In the frame of a 300 t transporter, this member carries one short end of a 50 mm thick load plate beside a wheel well. Measured from the wheel module's steering axis, it spans from a spine web at -588 mm to a side wall at +525 mm across the vehicle. It stands on the bottom plate, and the load plate lies on it 285 mm higher. Along the vehicle it has the room between 610 and 720 mm from the axis. A ledge under the load plate and a brace of the well join its face at 610 mm. The load plate's end is located by a 20 mm dowel at 0 and held by four M30 screws at ±87.5 and ±262.5, all on a line 660 mm from the axis; the screws reach 41 mm below the plate. That end loads the member with up to 199 kN and tries to twist it with 44 kN m. We need 96 a year, for indoor use.

The plate's end must neither sink nor turn, so this is a matter of stiffness more than strength. A solid bar of S355, 1,113 x 285 x 100 mm, fills the span and height. If it took all 44 kN m in twist, the stress would be 44e6 / (0.263 x 285 x 100²) = 59 MPa. A 60 mm bar would also survive, but would twist about four times as far. The 100 mm also leave 35 mm of steel on each side of an M30 thread.

It is flame cut from plate, the usual way to part steel this thick, and welded in on its plain edges. A flame-cut edge of this thickness can be 1 to 2 mm out of true, too much for the load plate's seat, so the bar is cut 290 mm high and its top is milled to 286 before welding, which leaves 1 mm for a last cut. The four threads are 48 mm deep, to take the screws' 41 mm with some to spare. The dowel's hole is 19.97 mm, for a press fit, and 20 deep. Threads and dowel hole are made only in the welded frame, since welding would move them. The seat under the load plate is skimmed flat in the same set-up, down to 285 mm.

The model, in build123d:

```python
"""Cross member; it carries one short end of the load plate. Own x runs outward from the steering axis and y up from the ground,
so the bar stands on y = 135; z = 0 is the screws' line, 660 mm from the axis."""

import math
from build123d import *

PITCH = {4: 0.7, 5: 0.8, 6: 1, 8: 1.25, 10: 1.5, 12: 1.75, 16: 2, 20: 2.5, 24: 3, 30: 3.5}  # ISO 261 coarse threads
TAP_DRILL = {4: 3.3, 5: 4.2, 6: 5, 8: 6.8, 10: 8.5, 12: 10.2, 16: 14, 20: 17.5, 24: 21, 30: 26.5}
HALF_W = 1185
SKIRT_Z, DECK_Z, DECK_T = 95, 445, 25
UNDER_Z = DECK_Z - DECK_T
BOTTOM_T = 40
FLOOR_Z = SKIRT_Z + BOTTOM_T  # top of the bottom plate
SIDE_T = 25
ROW = 635
WELL_END = 610
SPINE_GAP, SPINE_T = 44, 25  # hollow spine, the cable duct
SPINE_OUT = SPINE_GAP / 2 + SPINE_T
CROSS_T = 100
CROSS_L = HALF_W - SIDE_T - SPINE_OUT
BOLT_Y, BOLT_PITCH = WELL_END + CROSS_T / 2, 175
BOLT_M = 30
BOLT_TAP = 48
PLATE_BOLTS = [((k - 1.5) * BOLT_PITCH, end * BOLT_Y) for end in (-1, 1) for k in range(4)]
DOWEL_SEAT = 19.97
DOWEL_L = 40


def on(plane, points):
    return Locations(*[plane.location * Pos(*p) for p in points])


def tapped(size, depth=None):
    Hole(size / 2, depth)
    if depth:
        Hole(TAP_DRILL[size] / 2, depth + math.ceil(3 * PITCH[size]))


with BuildPart() as member:
    with Locations((SPINE_OUT - ROW, FLOOR_Z)):
        Box(CROSS_L, UNDER_Z - FLOOR_Z, CROSS_T, align=(Align.MIN, Align.MIN, Align.CENTER))
    top = Plane((0, UNDER_Z, 0), x_dir=(1, 0, 0), z_dir=(0, 1, 0))
    with on(top, [(x, 0) for x, _ in PLATE_BOLTS[:4]]):
        tapped(BOLT_M, BOLT_TAP)
    with Locations(top):
        Hole(DOWEL_SEAT / 2, DOWEL_L / 2)

result = member.part
```
